- Job: holds one place of a coil spring down on its seat, in a neck that bends 30°.
- Datum: the axis of the M3 screw that draws it down.
- The spring's wire is 4.2 mm thick and its middle runs 6.1 mm from that axis. Its crown stands 0.25 mm above the face on which the other end rests.
- The claw lies in a slot 8.4 mm wide, which is open outward; the rim ends 5.5 mm behind the screw.
- With the neck upright, the next coil leaves 1.65 mm above the wire at the tightest place.
- Tubes run inside the spring, so nothing may reach more than 8.2 mm from the screw.
- Load: the bending spring lifts with about 50 N at one claw, many times a day.
- 24 a year.

The gap to the next coil rules out a thick clamp: 1.65 mm is all there is. So the claw is a flat strip of 1.52 mm, and it must be hard to stay springy at that thickness. It is cut by laser from spring steel, with no bend. Only 0.13 mm is left above it, so in a full bend the next coil may touch the claw; noise and wear there are to be tested.

It works as a lever. The heel rests 5 mm behind the screw and the wire lies 6.1 mm before it, so 5 / 11.1 = 45% of the screw's force reaches the wire. Because the wire stands 0.25 mm proud, the claw flexes as it is tightened and keeps pressing if the parts settle. A soft strip would take a set instead.

The toe is 8 mm long: it reaches well past the wire's crown and stops short of the tubes. The 8 mm width leaves 0.2 mm on each side in the slot, which keeps the claw from turning with its screw. A 3.4 mm hole and 1 mm corners complete it.

CAD program (OpenSCAD, mm):

```openscad
// Spring claw.
// Its toe reaches between two coils, and its screw draws it down on the wire.

$fn = 96;

claw_toe = 8;
claw_heel = 5;
claw_w = 8;
claw_t = 1.52;
corner_r = 1;
clear_m3 = 3.4;

module spring_claw() {
    linear_extrude(claw_t)
        difference() {
            translate([(claw_heel - claw_toe) / 2, 0])
                offset(r = corner_r)
                    square([claw_heel + claw_toe - 2 * corner_r, claw_w - 2 * corner_r], center = true);
            circle(d = clear_m3);
        }
}

spring_claw();
```
